Each of the two torch heads on a welding carriage has a hand-screwed slide for height, and this is its body, 600 a year, identical for heads that are mirror images. It joins two end plates, 56 × 28 mm, which carry the screw and two guide bars on a line 17.5 mm from the back and have 3.4 mm holes 25 mm to each side of the middle, 4.5 and 23.5 mm from the back. Between them a nut block 31 mm long and 43 mm wide, reaching 10 mm behind the screw, travels 45 mm between 1 mm bush flanges and comes out at the front; play screws in one side of the block must be reachable with a key, what is fixed to its back takes M5 screws 32 mm apart on a line 8 mm below mid-length, and the load is about 30 N amid spatter.

Length follows from the travel: 31 + 45 + 2 × 1 = 78 mm. The bars do the guiding, so the body only has to hold the end plates apart and square, and shield the screw.

A channel does that and leaves the front open for the block. Inside it is 44 mm wide and 21 mm deep, which gives the block 0.5 mm at each side and at the back. The walls are 6 mm thick because the end plates' M3 threads run into their ends, with 1.5 mm of metal on either side. The back is 7 mm, enough for two M5 threads right through.

A 4.5 mm hole in each side wall, level with the screw, lets a key reach the play screws as the block is wound past. Mirrored heads have them on opposite sides, so both walls get the hole and one part serves both.

Milled from 6061 bar, it needs no tooling and stays light.

CAD program (build123d, mm):

```python
"""Lift housing.

The origin lies on the back at mid-length; X points up when the slide is in use, Z from the back to the open front.
"""

from build123d import *

UP = (0, 0, 1)
DOWN = (0, 0, -1)
BOTH = (-1, 1)
PITCH = {3: 0.5, 4: 0.7, 5: 0.8, 6: 1, 8: 1.25, 10: 1.5, 12: 1}  # ISO coarse, but M12 is fine
SLIDE_W = 56
SLIDE_T = 28
SLIDE_BACK = 7
SLIDE_WALL = 6
SLIDE_AXIS = 17.5
LIFT_L = 78
END_SCREWS = [(s * (SLIDE_W - SLIDE_WALL) / 2, z) for s in BOTH for z in (4.5, 23.5)]
GIB_D = 4
LIFT_MOUNT, LIFT_MOUNT_DROP = 16, 8


def at(point, way=UP, x=None):
    """The place at point whose Z looks along way."""
    return Plane(point, x_dir=x, z_dir=way).location


def turned(profile):
    """A round body from its (diameter, z) profile."""
    with BuildPart() as piece:
        with BuildSketch(Plane.XZ):
            with BuildLine():
                Polyline([(d / 2, z) for d, z in profile], close=True)
            make_face()
        revolve(axis=Axis.Z)
    return piece.part


def span(x0, x1, y0, y1, radius=0, mode=Mode.ADD):
    """A rectangle of the sketch, from corner to corner."""
    with Locations(((x0 + x1) / 2, (y0 + y1) / 2)):
        if radius:
            RectangleRounded(abs(x1 - x0), abs(y1 - y0), radius, mode=mode)
        else:
            Rectangle(abs(x1 - x0), abs(y1 - y0), mode=mode)


def holes(way, points, profile):
    """Sinks a (diameter, depth) profile at each point of a face that looks along way."""
    tip = [(0, -profile[-1][1])] if profile[-1][0] else []
    cutter = turned([(0, 0), *[(d, -depth) for d, depth in profile], *tip])
    with Locations(*[at(p, way) for p in points]):
        add(cutter, mode=Mode.SUBTRACT)


def drilled(way, points, d, depth):
    holes(way, points, [(d, 0), (d, depth)])


def tap_drill(d):
    return round(d - PITCH[d] + 0.01, 1)


def tapped(way, points, d, depth, through=False):
    core, floor = tap_drill(d), depth + 2 * PITCH[d]
    holes(way, points, [(d, 0), (d, depth)] + ([] if through else [(core, depth), (core, floor), (0, floor + 0.3 * core)]))


CLEARANCE = {3: 3.4, 4: 4.5, 5: 5.5, 6: 6.6, 8: 8.5}


def cleared(way, points, d, depth):
    drilled(way, points, CLEARANCE[d], depth)


length = LIFT_L
mounts = [(-LIFT_MOUNT_DROP, s * LIFT_MOUNT) for s in BOTH]
gib_sides = BOTH

with BuildPart() as piece:
    with BuildSketch(Plane.YZ):
        span(-SLIDE_W / 2, SLIDE_W / 2, 0, SLIDE_T)
        span(SLIDE_WALL - SLIDE_W / 2, SLIDE_W / 2 - SLIDE_WALL, SLIDE_BACK, SLIDE_T, mode=Mode.SUBTRACT)
    extrude(amount=length / 2, both=True)
    for s in BOTH:
        tapped((s, 0, 0), [(s * length / 2, *p) for p in END_SCREWS], 3, 9)
    for s in gib_sides:  # way in for the gib screws' key
        cleared((0, s, 0), [(0, s * SLIDE_W / 2, SLIDE_AXIS)], GIB_D, SLIDE_WALL)
    if mounts:
        tapped(DOWN, [(*p, 0) for p in mounts], 5, SLIDE_BACK, through=True)

result = piece.part
```
